Design the front upright that carries a compressor above a horizontal pressure vessel.

Take the vessel's axis as datum, looking along it. The shell is 762 mm outside. The compressor's centreline is 57 mm left of the datum. Two flat bearing strips rest on the upright with their undersides 520 mm up; each runs from 115 to 340 mm out from the compressor's centreline, one on either side. A 12 mm oil tube passes through at 164 mm left and 470 mm up, and must not touch.

Assume the whole 10 kN weight of the compressor on this upright, plus a peak torque of 1,800 N m about the shaft, taken at feet 285 mm either side of the compressor's centreline. It stays on the vessel for good, indoors. One per machine, 60 a year.

The load has to spread from two strips into a curved shell. One 20 mm plate of S235 set across the vessel does this, welded along an edge that the laser cuts to the shell's 381 mm radius. The curve also centres the plate on the shell for welding, but lets it roll round the vessel's axis, so its top edge must be set level before it is tacked.

It is 680 mm wide, flush with the strips' outer edges. Because the compressor sits off centre, the legs differ. The right one meets the shell 255 mm above the axis; the left one reaches down to 65 mm and ends in a 22 mm toe.

A notch 230 mm wide and 65 mm deep between the strips lets the oil tube through. The tube clears the notch's side by only 2 mm, so it must be set with care.

The harder-pressed side carries 5 kN of weight and 1,800 / 0.57 = 3.2 kN from torque. Over 225 × 20 mm that is under 2 MPa.

The part in OpenSCAD (millimetres):

```openscad
// Pedestal plate. Its x = 0 is the compressor's centreline, 57 left of the
// vessel's axis, and its z = 0 lies 1195 below that axis.

$fn = 360;

VESSEL = [0, 0, 1195];
VESSEL_R = 381;
DRIVE_X = 35;
DRIVE_Z = 2065;
PEDESTAL_HALF = 340;
PEDESTAL_T = 20;
PEDESTAL_TOP_T = 25;
PEDESTAL_BOTTOM = 1260;
NOTCH_HALF = 115;
NOTCH_Z = 1650;
NOTCH_R = 10;
CENTRES = 184;
MALE_X = CENTRES / 2;
COMPRESSOR = [DRIVE_X - MALE_X, 2070, DRIVE_Z];
CASING_HEIGHT = 325;
PEDESTAL_TOP = DRIVE_Z - CASING_HEIGHT;

top = PEDESTAL_TOP - PEDESTAL_TOP_T;
half = [
    [NOTCH_HALF, NOTCH_Z],
    [NOTCH_HALF, top],
    [PEDESTAL_HALF, top],
    [PEDESTAL_HALF, PEDESTAL_BOTTOM]
];

function mirrored(half) = concat(
    half,
    [for (i = [len(half) - 1 : -1 : 0]) [-half[i][0], half[i][1]]]
);

// A polygon whose inner corners are rounded.
module outline(points, r) {
    offset(r = -r) offset(delta = r) polygon(points);
}

// Extrudes a sketch of x and z between two y.
module along_y(y0, y1) {
    translate([0, y1, 0])
        rotate([90, 0, 0])
            linear_extrude(height = y1 - y0)
                children();
}

// An upright plate that is cut to fit round a shell.
module cradle(points, corner_r, centre, r, thickness) {
    along_y(0, thickness)
        difference() {
            outline(points, corner_r);
            translate(centre) circle(r = r);
        }
}

cradle(mirrored(half), NOTCH_R, [-COMPRESSOR[0], VESSEL[2]], VESSEL_R, PEDESTAL_T);
```
